- Heated plate that presses on the caps of 96 sample tubes and keeps them free of condensation. The caps lie 8 x 12 at 9 mm pitch, 99 x 63 mm between outer centres.
- It runs at up to 110 °C. A 100 W foil heater, 0.8 mm thick, is glued to it and should bring it there in about two minutes. Felt insulation goes above the heater, under a flat 1.5 mm cover plate.
- Four guide bolts, 110 x 76 mm apart, carry it. Their M3 threads reach 5 mm below the cover plate. Springs 16 mm across press on the cover plate round each bolt.
- The caps push back with up to 285 N in all. A user may load only a few tubes in the middle.
- It moves and tilts inside a skirt of 136 x 102 mm.
- The lower face meets vapour and is wiped with 70% ethanol.
- 2,000 a year.

Every cap must be equally warm and equally pressed, which asks for a flat plate that conducts well. It is milled from 6061-T6 aluminium and black anodised against vapour and wiping.

At 129 x 95 mm it reaches well past the outer caps and leaves 3.5 mm to the skirt on each side for tilting.

A pocket 5 mm deep takes heater and felt and leaves a 3 mm floor. That brings the plate to about 44 cm³, or 108 J/K, so 100 W raises it by 85 °C in some 90 s before losses. A solid 8 mm plate would need more than twice as long.

The 2 mm rim carries the cover plate and stiffens the floor. With all 285 N in the middle of a 110 mm span, the plate bends by about 0.2 mm; without the rim it would be 0.5 mm. Stress at the rim's top is 285 x 110 / 4 / 89 mm³ = 88 MPa.

Full-height pads in the corners take the springs' force and the bolts. Their M3 holes are 5.8 mm deep and stay closed below, so the pressing face is unbroken.

The part in build123d (millimetres):

```python
"""Platen."""

from build123d import *

CUT = Mode.SUBTRACT
M3 = 3
PLATEN = (129, 95)
PLATEN_H = 8
PLATEN_FACE = 3
PLATEN_RIM = 2
PLATEN_TAP = 5.8
GUIDES = [(x, y) for x in (-55, 55) for y in (-38, 38)]


def outline(*corners):
    """A polygon; a third number rounds that corner."""
    turn = sum(a[0] * b[1] - a[1] * b[0] for a, b in zip(corners, corners[1:] + corners[:1]))
    with BuildSketch() as shape:
        Polygon(*[c[:2] for c in (corners if turn > 0 else corners[::-1])], align=None)
        for x, y, radius in (c for c in corners if len(c) > 2):
            fillet(shape.vertices().sort_by_distance((x, y))[0], radius)
    return shape.sketch


def platen_pocket(margin=0):
    x, y = (side / 2 - PLATEN_RIM - margin for side in PLATEN)
    a, b = GUIDES[-1][0] - 5 - margin, GUIDES[-1][1] - 5 - margin
    quarter = [(x, b, 4.5), (a, b, 3), (a, y, 4.5)]
    half = quarter + [(-u, v, r) for u, v, r in quarter[::-1]]
    return outline(*half, *[(-u, -v, r) for u, v, r in half])


with BuildPart() as platen:
    with BuildSketch():
        RectangleRounded(*PLATEN, 3)
    extrude(amount=PLATEN_H)
    with BuildSketch(Plane.XY.offset(PLATEN_FACE)):
        add(platen_pocket())
    extrude(amount=PLATEN_H, mode=CUT)
    with Locations(*[(x, y, PLATEN_H) for x, y in GUIDES]):
        Hole(M3 / 2, PLATEN_TAP)

result = platen.part
```
